A lifting table is closed off by a pleated bellows, whose lower end frame lies on a low steel frame on top of the vehicle. The frame's two long walls exist. This part closes each short side between them.

- The long walls' inner faces are 480 mm apart; the part is welded to both.
- It stands on the vehicle's top plate, and the bellows' end frame lies 68 mm above that plate.
- Measured inward from the part's outer face, the end frame's strip covers from −7 to 15 mm.
- The table's guide posts rise 38 mm inside that face.
- People lean on it: 300 N at any edge. Hands touch it during service.
- 200 a year.

The bellows needs a ledge and the opening needs a wall, and one bend gives both. The part is an angle of 5 mm S235, laser cut, folded once and welded in: 480 mm long, 68 mm high, with a top flange of 30 mm.

The flange turns inward. The outer bend radius of 10 mm uses up its first part, so the end frame's strip rests on the flat from 10 to 15 mm. At 30 mm the flange still stays 8 mm clear of the guide posts.

A hand's 300 N on the flange's edge, spread over 100 mm, bends it with 300 × 25 = 7,500 N mm. The section there is 417 mm³, which gives 18 MPa.

The free edges are brushed to 0.3 mm after cutting, for the hands that reach in.

The model, in build123d:

```python
"""Frame side."""

import math
from build123d import *

EDGE_BREAK, HAND_HOLE = 0.3, 400  # brushed off the edges of sheets that hands meet and that can't be tumbled; the girth from which an opening counts
TOP_Z = 306
TOP_T = 6
BODY_TOP = TOP_Z + TOP_T
FRAME_Y = 245
FRAME_T = 5
FRAME_TOP = 380


def outline(*corners, on=Plane.XY):
    """A sketch through corners (u, v). A third number chamfers that corner, a negative one rounds it."""
    with BuildSketch(on) as sketch:
        Polygon(*[c[:2] for c in corners], align=None)
        for u, v, size in (c for c in corners if len(c) > 2):
            corner = min(sketch.vertices(), key=lambda p: math.hypot(p.X - u, p.Y - v))
            chamfer(corner, size) if size > 0 else fillet(corner, -size)
    return sketch.sketch


def break_edges(sheet, t, size, where=lambda edge: True, girth=HAND_HOLE):
    """Chamfers a sheet's outline and large openings on both faces. With size 0 it stays square, as the laser leaves it."""
    across = lambda edge: abs(edge.length - t) < 0.01
    narrow = [face for face in sheet.faces() if any(map(across, face.edges())) and 2 * face.area < t * sum(edge.length for edge in face.edges())]
    rim = {edge for face in narrow for edge in face.edges() if not across(edge) and where(edge)}
    wires = [wire for face in sheet.faces() if face not in narrow for wire in (face.outer_wire(), *(w for w in face.inner_wires() if w.length > girth))]
    edges = [edge for wire in wires for edge in wire.edges() if edge in rim]
    if size:
        chamfer(edges, size)


def angle_section(lip):
    """A wall with its top flange; the outer face of the bend lies at u = 0."""
    t, high = FRAME_T, FRAME_TOP - BODY_TOP
    return outline((0, 0), (t, 0), (t, high - t, -t), (lip, high - t), (lip, high), (0, high, -2 * t), on=Plane.YZ)


edge = EDGE_BREAK

with BuildPart() as side:
    extrude(angle_section(30), FRAME_Y - FRAME_T, both=True)
    break_edges(side, FRAME_T, edge)

result = side.part
```
